- Joins a tow chain to the still half of an oil-filled electric cable swivel.
- Datum: chain pin axis = 0, toward the cable positive.
- Chain link: 20 mm bar, 100 × 36 inside, on a 30 mm pin. It swings 115° to either side; slack, it can slide back toward the cable. Pin head and washer, 44 mm across, seat 60 mm apart. An M6 set screw from the fork's tip keeps the pin from turning.
- Swivel body: 90 mm across, starts at 165. Its bore takes a 66 mm land and M64 × 2, 47 long, sealed by a 60 × 3.53 O-ring.
- Slip ring on the end face at 212: body 22 × 30, three M4 on 36.
- At 145, on opposite sides: a connector (16 mm bore, four M4 on a 22 square) and a 1/2-20 UNF compensator. An M8 cable clip at 50.
- The connector carries 300 V, so the fork is earthed: a wire on an M4 screw of its own, in the floor of the slip ring's bore.
- Pull 30 kN; seawater outside.
- One a year.

Body, spigot and slip ring bore share one axis, so I turn it from 316 bar at the body's 90 mm and then mill and drill.

The 22 mm slot gives the 20 mm link 1 mm on each side. A slack link can reach 105 mm past the pin, so the slot ends at 120. That leaves 16 mm of metal before the slip ring's 24 mm bore, which starts at 136. The earth screw's hole goes 10 mm deeper and leaves 6 mm there, which is enough between sea and oil at nearly the same pressure.

Recesses of 50 mm seat the pin's head and washer 60 mm apart. The cheeks are then 19 mm thick at the pin, which presses on them with 30,000 / (2 × 19 × 30) = 26 MPa.

The spigot has its close-fitting land first, with the O-ring groove in it, and the thread behind. Flats 41 mm from the axis seat connector, compensator and clip. A 5 × 2 mm groove across the end face lets oil pass under the slip ring's flange.

The part in CadQuery (millimetres):

```python
"""Swivel fork."""

import cadquery as cq

SIDES = (1, -1)
CORE = {4: 3.3, 6: 5, 8: 6.8}
RUN_PLAY = 0.06
CLIP_DROP = 20
PORT_D = 12.7
PORT_CORE = 11.5
PORT_DEPTH = 19
SUPPLY_PITCH = 22
SUPPLY_PORT = 16
PIN_D = 30
TOGGLE = 60
SLOT_W = 22
SWIVEL_D = 90
FORK_TIP, FORK_BEVEL, FORK_SLOT, FORK_PORT, FORK_FLAT, FORK_RECESS_D = -45, 8, 109, 145, 41, 50
FORK_FLAT_W = 32
FORK_CLIP_Z = 50
OIL_WAY = (5, 2)
BARREL_Z = 165
SPIGOT_D, SPIGOT_LAND, SPIGOT_L, SPIGOT_THREAD, SPIGOT_PITCH = 66, 25, 47, 64, 2  # M64 x 2
SPIGOT_GROOVE = (60.4, 15, 4.8)
SLIP_BORE = 24
SLIP_FLOOR = 136
SLIP_PCD = 36


def drill(face, d, depth, tap=0, tap_depth=0):
    """The cutter for a bore and its thread at each point of face, which looks out of the material."""
    tool = face.circle(d / 2).extrude(-depth)
    if tap:
        tool = tool.union(face.circle(tap / 2).extrude(-tap_depth))
    return tool


def spigot(z):
    """Grooved land, relief and M64 thread that stand on a shoulder at z."""
    root, land = SPIGOT_THREAD - 1.5 * SPIGOT_PITCH, z + SPIGOT_LAND
    land_d = SPIGOT_D - RUN_PLAY
    d, start, width = SPIGOT_GROOVE
    return [
        (land_d, z),
        (land_d, z + start),
        (d, z + start),
        (d, z + start + width),
        (land_d, z + start + width),
        (land_d, land),
        (root, land),
        (root, land + 4),
        (SPIGOT_THREAD, land + 4),
        (SPIGOT_THREAD, z + SPIGOT_L - 1.5),
        (root, z + SPIGOT_L),
    ]


CHEEK_MIDDLE = (SLOT_W + TOGGLE) / 4
FORK_LOCK = -FORK_TIP - PIN_D / 2  # the wall that the set screw goes through
FORK_END = BARREL_Z + SPIGOT_L
FORK_CLIP_FLAT = (FORK_CLIP_Z + CLIP_DROP / 2, CLIP_DROP + 24)  # the flat's middle and width

# A turned outline from (diameter, z) pairs
outline = [
    (0, FORK_TIP),
    (SWIVEL_D - 2 * FORK_BEVEL, FORK_TIP),
    (SWIVEL_D, FORK_TIP + FORK_BEVEL),
    (SWIVEL_D, BARREL_Z - 1),
    (SWIVEL_D - 2, BARREL_Z),
    *spigot(BARREL_Z),
    (SLIP_BORE, FORK_END),
    (SLIP_BORE, SLIP_FLOOR),
    (0, SLIP_FLOOR),
]
fork = (
    cq.Workplane("XZ")
    .polyline([(d / 2, z) for d, z in outline])
    .close()
    .revolve(360, (0, 0, 0), (0, 1, 0))
)

# Slot between the cheeks
fork = fork.cut(
    cq.Workplane("YZ", origin=(0, 0, FORK_TIP))
    .slot2D(2 * (FORK_SLOT - FORK_TIP) + SLOT_W, SLOT_W, 90)
    .extrude(SWIVEL_D, both=True)
)

# Pin, with its set screw
fork = fork.cut(cq.Workplane("XZ").circle(PIN_D / 2).extrude(SWIVEL_D / 2, both=True))
lock = cq.Workplane("YX", origin=(0, CHEEK_MIDDLE, FORK_TIP))
fork = fork.cut(drill(lock, CORE[6], FORK_LOCK + 6, 6, FORK_LOCK + 3))

# Earth, clip and slip ring screws
earth = cq.Workplane("XY", origin=(0, -5, SLIP_FLOOR))
fork = fork.cut(drill(earth, CORE[4], 10, 4, 7.5))
clip = cq.Workplane("ZX", origin=(0, FORK_FLAT, FORK_CLIP_Z))
fork = fork.cut(drill(clip, CORE[8], 26, 8, 21))
slip_screws = cq.Workplane("XY", origin=(0, 0, FORK_END)).polarArray(SLIP_PCD / 2, 0, 360, 3)
fork = fork.cut(drill(slip_screws, CORE[4], 12, 4, 9))

# The bore and the four threads for a 300 V connector
supply = cq.Workplane("YZ", origin=(FORK_FLAT, 0, FORK_PORT))
fork = fork.cut(drill(supply, SUPPLY_PORT, FORK_FLAT - 4))
supply_screws = supply.rarray(SUPPLY_PITCH, SUPPLY_PITCH, 2, 2)
fork = fork.cut(drill(supply_screws, CORE[4], 9.5, 4, 7.5))

# Compensator port
port = cq.Workplane("ZY", origin=(-FORK_FLAT, 0, FORK_PORT))
fork = fork.cut(drill(port, PORT_CORE, FORK_FLAT - 4, PORT_D, PORT_DEPTH))

# a seat for the pin's head and one for its nut
for s in SIDES:
    fork = fork.cut(
        cq.Workplane("XZ", origin=(0, s * TOGGLE / 2, 0))
        .circle(FORK_RECESS_D / 2)
        .extrude(-s * 20)
    )

# Flats for connector, compensator and clip
flat_middle = FORK_FLAT + SWIVEL_D / 2
for s in SIDES:
    fork = fork.cut(
        cq.Workplane("XY")
        .box(SWIVEL_D, SWIVEL_D, FORK_FLAT_W)
        .translate((s * flat_middle, 0, FORK_PORT))
    )
clip_z, clip_w = FORK_CLIP_FLAT
fork = fork.cut(
    cq.Workplane("XY").box(SWIVEL_D, SWIVEL_D, clip_w).translate((0, flat_middle, clip_z))
)

# Oil way across the end of the spigot
fork = fork.cut(
    cq.Workplane("XY", origin=(0, 0, FORK_END - OIL_WAY[1]))
    .rect(OIL_WAY[0], SWIVEL_D)
    .extrude(OIL_WAY[1])
)

result = fork
```
